- Joins a three-jaw chuck to the lathe spindle, closes its gear space and carries the inner ends of three pinions.
- Datum: chuck axis and front face; depths run back, in mm.
- Spindle: flange face at depth 80, 133 across; taper 82.563 at 7.125° a side; 15.9 button on a 104.8 circle at 276°; three 7/16 inch screws on a 61.91 circle from 96°.
- Front half: pocket 154, joint plane at 56, hub face at 48. Its M10 threads lie on a 177 circle, six from 0°. Dowel 6 x 24 at radius 88.5, 30°, from depth 49.
- Scroll: thrust face at 47.96.
- Pinions at 90°, 210°, 330°, axes at depth 56: pilots 11.94 across from radius 42 to 55, gears up to 35.2 across to radius 76, sleeves 36.025 to radius 98.
- Pilot load 8.2 kN. Oil arrives at the hub face.
- 38 mm bar passes through.
- 3,000 a year.

The taper locates the whole chuck and wears with each mounting, so the piece is a 42CrMo4 forging at 30 HRC with the taper induction-hardened and ground. Taper and seating face are finished in one holding.

A 153.99 mm spigot enters the front pocket with 0.01 mm of play. It reaches forward to depth 48, which puts solid steel all round the 12 mm pilot bores, with 2 mm left in front of them. Their pressure is 8,200 / (12 × 12.3) = 56 MPa. A 3 mm hole leads oil from the spigot face into each bore.

Pilot bores, 36 mm sleeve seats and dowel hole are cut with the front half bolted on, because the seats cross the joint. The seats leave 6 mm of steel to the rear face, and a little less at their countersunk mouths. The M10 heads sit in 11 mm deep counterbores, outside the spindle flange. The button pocket is 16.5 mm across.

The part in OpenSCAD (millimetres):

```openscad
// Rear body.

$fn = 96;

SPIGOT_PLAY = 0.01;
EDGE = 0.5;  // edge break
BODY_R = 100;
BODY_DEPTH = 80;
BORE_R = 21;
SEAM = 56;  // the halves meet on the pinions' axes
HUB_END = 48;
POCKET_R = 77;
BODY_SCREW_R = 88.5;
BODY_SCREWS = 6;
BODY_SCREW_SEAT = 69;
DOWEL_ANGLE = 30;
DOWEL_D = 6;
DOWEL_FLOOR = 48;
OIL_HOLE_D = 3;
OIL_HOLE_R = 50;
MOUNT_R = 61.91 / 2;
MOUNT_ANGLE = 96;
MOUNT_D = 12;
TAPER_R = 82.563 / 2;
TAPER_ANGLE = 7.125;
TAPER_DEPTH = 14.3;
TAPER_END_R = TAPER_R - TAPER_DEPTH * tan(TAPER_ANGLE);
BUTTON_R = 104.8 / 2;
BUTTON_ANGLE = MOUNT_ANGLE + 180;
BUTTON_D = 16.5;
BUTTON_DEPTH = 8.5;
CLEAR_D = 11;
CBORE_D = 17;
TOE_R = 55;
PINION_ANGLES = [90, 210, 330];
PINION_END = 98;
SLEEVE_D = 36;
MOUTH_ANGLE = 30;  // the seats are countersunk in the rim
MOUTH_H = 3;
PILOT_D = 12;
PILOT_FLOOR = 40.5;
SEAT_FLOOR = TOE_R - 0.2;

spigot = POCKET_R - SPIGOT_PLAY / 2;
floor_z = TAPER_DEPTH - BODY_DEPTH;
eps = 0.01;

module polar(radius, angle) {
    rotate(angle) translate([radius, 0, 0]) children();
}

// z runs out along the pinion, and -x points to the scroll.
module pinion_place(angle) {
    rotate(angle) translate([0, 0, -SEAM]) rotate([0, 90, 0]) children();
}

module joint_bores() {
    for (angle = PINION_ANGLES)
        pinion_place(angle)
            rotate_extrude()
                polygon([
                    [0, PILOT_FLOOR],
                    [PILOT_D / 2, PILOT_FLOOR],
                    [PILOT_D / 2, SEAT_FLOOR],
                    [SLEEVE_D / 2, SEAT_FLOOR],
                    [SLEEVE_D / 2, PINION_END],
                    [SLEEVE_D / 2 + MOUTH_H * tan(MOUTH_ANGLE), PINION_END + MOUTH_H],
                    [0, PINION_END + MOUTH_H]
                ]);
    polar(BODY_SCREW_R, DOWEL_ANGLE)
        translate([0, 0, -BODY_DEPTH - eps])
            cylinder(d = DOWEL_D, h = BODY_DEPTH - DOWEL_FLOOR + eps);
}

module blank() {
    rotate_extrude($fn = 360)
        polygon([
            [BORE_R, -HUB_END - EDGE],
            [BORE_R + EDGE, -HUB_END],
            [spigot - EDGE, -HUB_END],
            [spigot, -HUB_END - EDGE],
            [spigot, -SEAM],
            [BODY_R - EDGE, -SEAM],
            [BODY_R, -SEAM - EDGE],
            [BODY_R, -BODY_DEPTH + EDGE],
            [BODY_R - EDGE, -BODY_DEPTH],
            [TAPER_R + EDGE, -BODY_DEPTH],
            [TAPER_R - EDGE * sin(TAPER_ANGLE), -BODY_DEPTH + EDGE * cos(TAPER_ANGLE)],
            [TAPER_END_R, floor_z],
            [BORE_R, floor_z]
        ]);
}

difference() {
    blank();
    joint_bores();

    // oil holes
    for (angle = PINION_ANGLES)
        polar(OIL_HOLE_R, angle)
            translate([0, 0, -SEAM])
                cylinder(d = OIL_HOLE_D, h = SEAM - HUB_END + eps);

    // mounting holes
    for (i = [0 : 2])
        polar(MOUNT_R, MOUNT_ANGLE + i * 120)
            translate([0, 0, -BODY_DEPTH])
                cylinder(d = MOUNT_D, h = BODY_DEPTH - HUB_END + eps);

    // body screws, with their heads sunk in the back
    for (i = [0 : BODY_SCREWS - 1])
        polar(BODY_SCREW_R, i * 360 / BODY_SCREWS)
            translate([0, 0, -BODY_DEPTH - eps]) {
                cylinder(d = CLEAR_D, h = BODY_DEPTH - SEAM + 2 * eps);
                cylinder(d = CBORE_D, h = BODY_DEPTH - BODY_SCREW_SEAT + eps);
            }

    // button pocket
    polar(BUTTON_R, BUTTON_ANGLE)
        translate([0, 0, -BODY_DEPTH - eps])
            cylinder(d = BUTTON_D, h = BUTTON_DEPTH + eps);
}
```
